- Purpose: to clamp a micro servo by its two tabs against the back of a 3 mm plate, in the arm of a small teaching robot.
- Servo: body 22.5 x 12 mm; tabs 32.3 mm over their ends, 12 mm wide and 2.5 mm thick. The body's middle is 5.35 mm behind the shaft axis, which is the datum.
- The servo's three-wire lead, 3.6 x 1.2 mm, leaves the end of the body nearest the shaft, 15 mm behind the tabs' seating face. The clamp must go on over the body with the lead in place.
- The plate has two 2.6 mm holes for M3 screws, 5.35 mm behind the shaft and 9.8 mm to each side.
- Load: up to 2 N pushing the servo away from the plate, and in a stall 5 N across its shaft, 13 mm in front of the tabs' seating face. The plate's own window takes the torque.
- Staff must be able to change a servo with a hex key.
- Volume: 6,000 a year.

The 5 N across the shaft tilts the servo and presses on the tabs' edges, which lie 12 mm apart, with about 5 N x 13 mm / 12 mm = 5.4 N. A flat ring is enough for that, and acrylic sheet cut by laser needs no tool. It is 3 mm thick and 37 x 27.6 mm.

The window measures 22.9 x 12.3 mm, which lets the collar slide over the body. Beyond each end of the window 7 mm of material remains, and 4.7 mm of that bears on the tab.

A notch 4.4 mm wide runs 2.1 mm past the window at the shaft end, so the collar passes the lead where it leaves the body.

Two 3.4 mm holes clear the M3 screws, which cut their thread in the plate's 2.6 mm holes. They leave about 2 mm to the window and 2.3 mm to the edge.

The screws sit at mid-length and the tabs at the ends, with a 2.5 mm gap under the screws. Tightening therefore bends the collar a little. That keeps the tabs pressed, but even a light hand can crack it. Beside each screw hole 4.25 mm of the side's width remains, with a section modulus of 6.4 mm³, and 80 N on the screw stresses it to 80 N / 2 x 11.5 mm / 6.4 mm³ = 72 MPa, about the strength of acrylic. An M3 screw pulls that hard at only 0.05 N m, beyond what cutting the thread takes. Staff must therefore turn each screw until the collar touches the tabs, and then a quarter turn more and no further. That bends the collar by 0.13 mm at most and puts about 25 N on each screw, a third of what cracks it.

The model, in CadQuery:

```python
"""Servo collar."""

import cadquery as cq

SHEET = 3
CLEAR_HOLE = 3.4
SERVO_LONG = 22.5
SERVO_WIDE = 12
SERVO_MID = -5.35
COLLAR_SCREW = 9.8


def servo_window(x=0, y=0):
    """Room for an SG90's body, its shaft at x, y."""
    return (
        cq.Workplane("XY")
        .center(x + SERVO_MID, y)
        .rect(SERVO_LONG + 0.4, SERVO_WIDE + 0.3)
        .extrude(SHEET)
        .edges("|Z")
        .fillet(0.4)
    )


# lets the lead through
lead = cq.Workplane("XY").moveTo((5 + 8.2) / 2, 0).rect(8.2 - 5, 4.4).extrude(SHEET)

collar = (
    cq.Workplane("XY")
    .center(SERVO_MID, 0)
    .rect(37, 27.6)
    .extrude(SHEET)
    .edges("|Z")
    .fillet(3)
    .faces(">Z")
    .workplane(origin=(SERVO_MID, 0, SHEET))
    .pushPoints([(0, COLLAR_SCREW), (0, -COLLAR_SCREW)])
    .hole(CLEAR_HOLE)
)

result = collar.cut(servo_window()).cut(lead)
```
